Back half of an inspection robot's white body cover; 200 a year, indoors, flame class V-0. Datum, in mm: x from the middle, y back from the seam, z over the floor.

- 356 wide at the seam at z = 220, sides leaning in 1.6 degrees; back at y = 184; hood above z = 994.
- Frame: M4 threads at y = 14, z = 280, 610, 930, each side.
- Bars behind the back wall: M4 at x = 0, z = 901, 959. They take 300 N blows on 68 mm stop-button housings at x = ±62, z = 930 (46 mm way, screws 28.5 either side).
- Buttons: 19 mm, x = ±31, z = 872.
- Handle: M5, x = ±60, z = 425.
- Fans: 80 mm, 71.5 hole square, x = ±50, z = 485. Air enters near z = 810.
- Loudspeaker: 52 mm, 42 hole square, z = 600.
- Side camera rings: 25 mm, y = 73, z = 425, 475.
- Board access: 232 x 142 at z = 320; lid 254 x 174, screws ±118, ±79.

A deep shell 774 mm tall, 200 times a year, suits thermoforming: one simple form and no steel mould. V-0 ABS sheet is drawn to a wall of about 3 mm.

The form must release backward, so the sides have 3 degrees of draft from the seam to the back, and the upright corners a radius of 35 mm, which keeps the sheet from thinning there. Nothing is undercut. All openings are routed or drilled afterwards.

Air passes through slots 5 mm wide at 10 mm pitch, which leave as much wall as they take and keep fingers out. Fourteen intake slots of 90 mm open about 6,200 mm²; the two fan grilles open 4,200, so the intake is not the bottleneck.

Round the board access a recess 1.5 mm deep takes the lid and leaves 1.5 mm of wall for it to clamp.

The stop housings stand over the bars, so a blow only squeezes the wall between them. Three screws a side hold the shell along the seam.

The part in CadQuery (millimetres):

```python
"""Rear shell. Its y = 0 lies 28 behind the seam, so each y here is 28 less than in the brief; x and z are the same."""

import math
import cadquery as cq

WALL = 3  # thermoformed ABS
DRAFT = 3
SEAM_GAP = 0.5
BUTTON_D = 19
BODY_Z = 220
BODY_W, BODY_R, BODY_TAPER = 356, 35, 1.6  # across the seam at the foot; degrees a side
SEAM_Y, REAR_Y = -28, 156
CHIN_Y, CHIN_Z = -165, 857  # the hood's lower edge climbs from here at 45 degrees
SEAM_Z = CHIN_Z + SEAM_Y - CHIN_Y
REBATE = 1.5
LID, LID_WAY, LID_PITCH = (254, 174), (232, 142), (236, 158)  # behind the power board and its fuses
GRIP_Z = 425
GRIP_PITCH = 120
FAN_X = 50
FAN_Z = 485
FAN_S = 80
FAN_PITCH = 71.5
SPEAKER_Z = 600
SPEAKER_S = 52
SPEAKER_PITCH = 42
STOP_X = 62
STOP_Z = 930
STOP_HOLE = 46
POD_D = 68
POD_SCREW_R = 28.5
BRIDGE_T = 10
START_X = 31
START_Z = 872
SIDES = (-1, 1)
BRIDGE_ZS = tuple(STOP_Z + s * (POD_D - BRIDGE_T) / 2 for s in SIDES)
VENT_W, VENT_PITCH, INTAKE_Z = 5, 10, 810
LOW_CAMERA_Y = 45
LOW_THERMAL_Z = 425
LOW_CAMERA_Z = 475
BEZEL_HOLE = 25
BOARD_Z = 320
SHELL_BLOCK_ZS = (280, 610, 930)
SHELL_SCREW_Y = 14
CLEAR = {3: 3.4, 4: 4.5, 5: 5.5}


def tan(degrees):
    return math.tan(math.radians(degrees))


def four(x, z, pitch_x, pitch_z):
    """The corners of a rectangle about (x, z)."""
    return [(x + i * pitch_x / 2, z + j * pitch_z / 2) for j in SIDES for i in SIDES]


def body_side(side, y=SEAM_Y, z=BODY_Z):
    """The plane of a side face, with its origin at the given y and z."""
    x = BODY_W / 2 - (y - SEAM_Y) * tan(DRAFT) - (z - BODY_Z) * tan(BODY_TAPER)
    return cq.Plane((side * x, y, z), (-tan(DRAFT), side, 0), (side, tan(DRAFT), tan(BODY_TAPER)))


def body_rear():
    return cq.Workplane("XZ", origin=(0, REAR_Y, 0))


def shell_form(inset, low, high, past):
    """The rear shell as a solid, less inset, reaching past the seam."""
    form = cq.Workplane(origin=(0, SEAM_Y - past, low)).box(
        BODY_W + 20, REAR_Y - inset - SEAM_Y + past, high - low, centered=(True, False, False)
    )
    for side in SIDES:
        form = form.cut(cq.Workplane(body_side(side)).workplane(offset=-inset).rect(2000, 2000).extrude(100))
    return form.faces(">Y").edges("not |X").fillet(BODY_R - inset)


def lid_block(width, height, radius, depth):
    """A rounded block that reaches depth to each side of the rear face."""
    return (
        cq.Workplane(origin=(0, REAR_Y, BOARD_Z))
        .box(width, 2 * depth, height)
        .edges("|Y")
        .fillet(radius)
    )


def vents():
    """Slots in the rear shell, as (x, z, length)."""
    def grille(x, z, d):
        rows = int(d // VENT_PITCH)
        return [(x, z + v, round(2 * math.sqrt((d / 2) ** 2 - v * v))) for v in [(k - (rows - 1) / 2) * VENT_PITCH for k in range(rows)]]

    intake = [(s * 55, INTAKE_Z + k * VENT_PITCH, 90) for s in SIDES for k in range(-3, 4)]
    return grille(-FAN_X, FAN_Z, FAN_S - 6) + grille(FAN_X, FAN_Z, FAN_S - 6) + grille(0, SPEAKER_Z, SPEAKER_S - 10) + intake


# (x, z) on the rear face
STOPS = [(s * STOP_X, STOP_Z) for s in SIDES]
BUTTONS = [(s * START_X, START_Z) for s in SIDES]
BRIDGE_SCREWS = [(0, z) for z in BRIDGE_ZS]
FAN_SCREWS = [p for s in SIDES for p in four(s * FAN_X, FAN_Z, FAN_PITCH, FAN_PITCH)]
SPEAKER_SCREWS = four(0, SPEAKER_Z, SPEAKER_PITCH, SPEAKER_PITCH)
POD_SCREWS = [(x + s * POD_SCREW_R, z) for x, z in STOPS for s in SIDES]
LID_SCREWS = four(0, BOARD_Z, *LID_PITCH)
GRIP_SCREWS = [(s * GRIP_PITCH / 2, GRIP_Z) for s in SIDES]
REAR_HOLES = {
    STOP_HOLE: STOPS,
    BUTTON_D + 0.5: BUTTONS,
    CLEAR[5]: GRIP_SCREWS,
    CLEAR[4]: FAN_SCREWS + BRIDGE_SCREWS + LID_SCREWS,
    CLEAR[3]: SPEAKER_SCREWS,
    4: POD_SCREWS,
}

# (y, z) on each side face
SIDE_HOLES = {
    BEZEL_HOLE: [(LOW_CAMERA_Y, z) for z in (LOW_CAMERA_Z, LOW_THERMAL_Z)],
    CLEAR[4]: [(SEAM_Y + SHELL_SCREW_Y, z) for z in SHELL_BLOCK_ZS],
}

shell = shell_form(0, BODY_Z, SEAM_Z - SEAM_GAP, -SEAM_GAP / 2)
shell = shell.cut(shell_form(WALL, BODY_Z - 5, SEAM_Z + 5, 5))

slots = body_rear()
for x, z, length in vents():
    slots = slots.moveTo(x, z).slot2D(length, VENT_W)
shell = shell.cut(slots.extrude(5, both=True))

shell = shell.cut(lid_block(LID[0] + 1, LID[1] + 1, 8.5, REBATE))
shell = shell.cut(lid_block(*LID_WAY, 8, WALL + 1))

for d, points in REAR_HOLES.items():
    shell = shell.cut(body_rear().pushPoints(points).circle(d / 2).extrude(5, both=True))

for d, points in SIDE_HOLES.items():
    for side in SIDES:
        for y, z in points:
            shell = shell.cut(cq.Workplane(body_side(side, y, z)).circle(d / 2).extrude(5, both=True))

result = shell
```
